- Function: pass a spring's force to the two gripping jaws of a rivet tool, and spread their rear ends when they are pushed back.
- Datum: the jaws' rear faces when shut, on the axis; distances run rearward.
- It slides in a 10.2 mm bore.
- Jaws: rear bevels 30° from square to the axis, 3.4 mm radius at the rear face.
- Spring: 9.8 mm outside, 7.8 mm inside, 13 to 18 N. Its far end rests 36.7 mm from the datum.
- A cross pin's underside lies 35.2 mm from the datum.
- Travel: up to 3.9 mm rearward.
- Broken mandrels up to 2.9 mm thick must pass through it and not catch in the spring.
- 100,000 a year; lightly oiled.

The force is small, but the cone rubs on hard jaws at every stroke. I use 42CrMo4, hardened and blackened. All steps leave a die along the axis, so the piece is cold headed and then drilled.

The front is a cone 30° from square, matching the jaws' bevels. The body is 9.9 mm across and 11 mm long with its cone. With 0.3 mm of play in the bore it can tilt by only about 1.9°.

Behind it, a 7.4 mm stem reaches 16 mm into the spring. It centres the spring and covers most of its coils, so that a broken mandrel passes them inside a smooth hole. The stem ends 9.3 mm short of the cross pin, which leaves more than 5 mm after the full travel. The through hole is 3.3 mm, 0.4 mm over the thickest mandrel.

The part in OpenSCAD (millimetres):

```openscad
// Jaw pusher. z runs rearward along the axis from the front edge of the cone, which lies 1.0 mm in front of the shut jaws' rear faces.

$fn = 96;

STEM_BORE = 3.3;
BEVEL = 30;
PUSHER_D = 9.9;
PUSHER_L = 11;
PUSHER_STEM_D = 7.4;
PUSHER_STEM_L = 16;
BEVEL_SLOPE = tan(BEVEL);

PUSHER_PROFILE = [
    [STEM_BORE / 2, 0],
    [PUSHER_D / 2, (PUSHER_D - STEM_BORE) / 2 * BEVEL_SLOPE],
    [PUSHER_D / 2, PUSHER_L],
    [PUSHER_STEM_D / 2, PUSHER_L],
    [PUSHER_STEM_D / 2, PUSHER_L + PUSHER_STEM_L],
    [STEM_BORE / 2, PUSHER_L + PUSHER_STEM_L]
];

module pusher() {
    rotate_extrude()
        polygon(PUSHER_PROFILE);
}

pusher();
```
